This compound gear takes the drive from a servo motor's pinion and passes it on, at about 4,000 rpm unloaded. It runs on a fixed 1.0 mm steel pin with grease.

Z 0 is the top of a fixed boss, 1.1 mm in radius, that the gear runs on. Round the boss, out to radius 2.6, the floor lies at Z -0.45; beyond that the nearest surface is at Z -0.2. Another gear rests on this one at Z 2.45.

Motor side, 5.4 mm away: 9 teeth, module 0.2, 25°, shift 0.35, tip radius 1.16, Z -0.2 to 1.8. Reduction 5:1.

Opposite side, 6.0 mm away: the driven wheel, 38 teeth, module 0.25, 25°, shift -0.03, tip radius 5.01, Z 1.05 to 2.1. Reduction 38:9. Below it, a 2.2 mm collar on the same axis reaches up to Z 1.05.

The output teeth carry 6 N, or 7.6 N in a jam. Make 100,000 a year.

Loads are small here, so I mould it in plain PA6 without glass. The estimated root stress is 53 MPa in a jam against about 60 MPa for the material; that is close, and a test must confirm it.

The wheel has 45 teeth of module 0.2. Its tip radius of 4.63 mm passes the neighbouring collar with 0.27 mm to spare. The face is only 0.7 mm, which leaves 0.35 mm to the driven wheel that overlaps it.

The nine-tooth pinion on top is 1.75 mm long and brings the total to 2.45 mm, so the next gear rests on its end. The bore is 1.04 mm.

With a floor this close, the gate's stub could drag. I put the gate 1.9 mm from the axis, over the lower part of the floor, in a dimple 0.2 mm deep. A stub 0.5 mm long then stands 0.3 mm proud and clears the floor by 0.15 mm.

The part in CadQuery (millimetres):

```python
"""First gear."""

import math
import cadquery as cq

CENTRES = 6.0
OUTPUT_X = -5.7
IDLER_X = OUTPUT_X + CENTRES
MOTOR_X = -OUTPUT_X
DECK_TOP = -2.1
THRUST_BOSS = (1.1, 0.2)  # radius and height of the boss under the first gear
STAGE_1 = (0.2, (9, 0.35, 1.16), (45, -0.35, 4.63))
STAGE_2 = (0.25, (9, 0.55, 1.48), (38, -0.03, 5.01))
PRESSURE_ANGLE = 25
BACKLASH = 0.04  # taken off the wheels
ROOT_CLEARANCE = 0.05
BORE_PLAY = 0.04  # the bores are formed by ground core pins
FACE_GAP = 0.35  # between overlapping wheels: the end play, the tilt of both on their bores, and 0.05 to spare
BORE_CHAMFER = 0.15
GEAR_1_GATE_X = 1.9  # over the lower part of the floor
GATE_DIMPLE = (0.8, 0.2)  # radius and depth of the recess that hides a wheel's gate
GEAR_1_FACE = 0.7
GEAR_2_FACE = 1.05
GEAR_1_H = DECK_TOP + THRUST_BOSS[1]
GEAR_2_H = GEAR_1_H + GEAR_1_FACE + FACE_GAP
GEAR_3_H = GEAR_2_H + GEAR_2_FACE + FACE_GAP
PIN_D = 1.0


def polar(radius, degrees):
    return radius * math.cos(math.radians(degrees)), radius * math.sin(math.radians(degrees))


def toothed(module, gear, root, backlash, first_tooth):
    """Involute spur gear outline with full round roots, one tooth centred at the angle first_tooth."""
    teeth, shift, tip = gear
    alpha = math.radians(PRESSURE_ANGLE)
    base = module * teeth / 2 * math.cos(alpha)
    foot = max(base, root + 0.4 * module)
    thickness = module * (math.pi / 2 + 2 * shift * math.tan(alpha)) - backlash

    def half_angle(radius):
        roll = math.acos(min(base / radius, 1))
        return math.degrees(thickness / (module * teeth) + math.tan(alpha) - alpha - math.tan(roll) + roll)

    radii = [foot + (tip - foot) * k / 4 for k in range(5)]
    pitch = 360 / teeth
    outline = cq.Workplane("XY")
    for k in range(teeth):
        tooth = first_tooth + k * pitch
        rising = [polar(r, tooth - half_angle(r)) for r in radii]
        falling = [polar(r, tooth + half_angle(r)) for r in reversed(radii)]
        outline = (
            outline.spline(rising)
            .threePointArc(polar(tip, tooth), falling[0])
            .spline(falling)
            .threePointArc(polar(root, tooth + pitch / 2), polar(foot, tooth + pitch - half_angle(foot)))
        )
    return outline.close()


def pinion_outline(stage, toward, centres=CENTRES):
    """The pinion of a stage, a tooth pointing at its wheel."""
    module, pinion, (_, _, wheel_tip) = stage
    return toothed(module, pinion, centres - wheel_tip - ROOT_CLEARANCE, 0, toward)


def wheel_outline(stage, toward, centres=CENTRES):
    """The wheel of a stage, a gap facing its pinion."""
    module, (_, _, pinion_tip), wheel = stage
    return toothed(module, wheel, centres - pinion_tip - ROOT_CLEARANCE, BACKLASH, toward + 180 / wheel[0])


wheel = wheel_outline(STAGE_1, 0, MOTOR_X - IDLER_X)
face = GEAR_1_FACE
pinion = pinion_outline(STAGE_2, 180)
height = GEAR_3_H - GEAR_1_H
shaft_d = PIN_D
gate_x = GEAR_1_GATE_X

bore_d = shaft_d + BORE_PLAY
gate_r, gate_depth = GATE_DIMPLE

gear = wheel.extrude(face).union(pinion.extrude(height - face).translate((0, 0, face)))
gear = (
    gear.faces("<Z")
    .workplane(origin=(0, 0, 0))
    .cskHole(bore_d, bore_d + 2 * BORE_CHAMFER, 90)
)
gear = gear.cut(cq.Workplane("XY").center(gate_x, 0).circle(gate_r).extrude(gate_depth))

result = gear
```
